On a bottle-top dispenser, a hand-tightened ring holds the upright cylinder guard on the valve block and is undone for cleaning. Heights are from the block's top face. The block has an outside thread with 3 mm pitch, 46 mm over its ridges and 44.2 mm at the root, two turns centred between 1.5 and 7.5 mm below the face. The guard stands on the face with a flange 43 mm across and 2.5 mm thick, sloping 5° down toward its edge; above it the guard is 37 mm across. A cover around the block, 53.6 mm across, ends 10.9 mm below the face and must not slide up. The pump's moving sleeve comes down to 9 mm above the face. Pulling the sleeve against its stop loads the guard upward with 30 N. Splashes of reagent and wet gloves are normal; 20,000 rings are needed yearly.

PP resists the splashes and is flexible enough for the inside thread to be moulded and stripped off its core, so the ring leaves the mould complete. The ridge is 0.8 mm high, a stretch of (46.3 − 44.7)/44.7 = 3.6%.

The ridges overlap the block's by 0.65 mm. Over two turns that bears on about 0.65 × π × 45.4 × 2 = 185 mm², so 30 N gives only 0.16 MPa.

An inward lip with a 38 mm hole passes the guard with 0.5 mm a side and presses on its flange, with the same 5° slope. The ring is 16 mm high. Its top stays 3.5 mm below the sleeve, and its lower edge sits 0.4 mm above the cover, which it keeps down with a rim 55.6 mm across.

Twenty-two tapered ribs give wet gloves a grip.

The part in FreeCAD (millimetres):

```python
"""Upper ring, from its lower edge, which sits 10.5 mm below the block's top face. Places named _Z are heights above the bottle's foot."""

import math
import FreeCAD as App
import Part
from FreeCAD import Vector

DRAFT = math.tan(math.radians(0.6))
BLOCK_THREAD, RING_THREAD = (46, 44.2, 0.8, 3), (44.7, 46.3, 0.8, 3)  # moulded ridges; the inner ones are shallow enough to strip off their cores
FLANK = 30


def flank_step(outer, inner):
    """How far apart along the axis two ridges lie when their flanks touch."""
    return (outer[2] + inner[2] + (outer[0] - inner[0]) * math.tan(math.radians(FLANK))) / 2


ADAPTER_Z = 193
ADAPTER_TOP = 40
GRIPS, GRIP_TURN = 22, -137.5
BLOCK_Z = ADAPTER_Z + ADAPTER_TOP
BLOCK_RIDGE = 38
RING_Z, RING_H, RING_LIP, RING_HOLE = 262, 16, 13, 19
SEAT_SLOPE = math.tan(math.radians(5))  # of the lip's underside, to match the guard's flange
RING_RIDGE = BLOCK_Z + BLOCK_RIDGE - flank_step(BLOCK_THREAD, RING_THREAD) + RING_THREAD[3] - RING_Z


def section(*points):
    """A closed outline from (radius, height) points; a third number rounds that corner."""
    outline = [Vector(point[0], 0, point[1]) for point in points]
    corners = []
    for i, point in enumerate(points):
        corner = outline[i]
        if len(point) == 3:
            radius = point[2]
            back = (outline[i - 1] - corner).normalize()
            ahead = (outline[(i + 1) % len(outline)] - corner).normalize()
            half = back.getAngle(ahead) / 2
            inward = (back + ahead).normalize()
            reach = radius / math.tan(half)
            middle = corner + inward * (radius / math.sin(half) - radius)
            corners.append([corner + back * reach, middle, corner + ahead * reach])
        else:
            corners.append([corner])
    edges = []
    for i, corner in enumerate(corners):
        edges.append(Part.LineSegment(corners[i - 1][-1], corner[0]).toShape())
        if len(corner) == 3:
            edges.append(Part.Arc(*corner).toShape())
    return Part.Face(Part.Wire(edges))


def grip_rib(root, tip, r):
    """A round rib that tapers from its root to its tip, both (radius, height)."""
    start, end = Vector(root[0], 0, root[1]), Vector(tip[0], 0, tip[1])
    cone = Part.makeCone(r, 0.85 * r, (end - start).Length, start, end - start)
    rim = max(cone.Edges, key=lambda edge: edge.CenterOfMass.z)
    return cone.makeFillet(0.4 * r, [rim])


def thread_turns(form, top, turns, draft=0):
    """The turns of a right-hand ridge or groove. It ends on the x axis at height top; draft widens its tip upward."""
    tip, foot, flat, pitch = form[0] / 2, form[1] / 2, form[2] / 2, form[3]
    foot += math.copysign(0.3, foot - tip)
    flank = flat + abs(foot - tip) * math.tan(math.radians(FLANK))
    points = [(tip - draft * flat, -flat), (tip + draft * flat, flat), (foot, flank), (foot, -flank)]
    profile = Part.makePolygon([Vector(x, 0, z) for x, z in points + points[:1]])
    helix = Part.Wire(Part.makeHelix(pitch, pitch, tip))
    turn = helix.makePipeShell([profile], True, True)
    return [turn.translated(Vector(0, 0, top - (k + 1) * pitch)) for k in range(turns)]


r = RING_THREAD[1] / 2
profile = section(
    (r + 0.15, 0),
    (27.8, 0),
    (27.78, 1.8, 0.5),
    (25.8, 1.8),
    (25.6, RING_LIP + 0.5),
    (21.5, RING_H, 4),
    (RING_HOLE + 0.1, RING_H),
    (RING_HOLE, RING_LIP),
    (r - 0.07, RING_LIP - (r - 0.07 - RING_HOLE) * SEAT_SLOPE),
)
ring = profile.revolve(Vector(0, 0, 0), Vector(0, 0, 1), 360)

rib = grip_rib((25.7, 1), (25.6, RING_LIP + 0.3), 1.3)
for i in range(GRIPS):
    ring = ring.fuse(rib.rotated(Vector(0, 0, 0), Vector(0, 0, 1), GRIP_TURN + i * 360 / GRIPS))

for turn in thread_turns(RING_THREAD, RING_RIDGE, 3, draft=-3 * DRAFT):
    ring = ring.fuse(turn)

result = ring
Part.show(result)
```
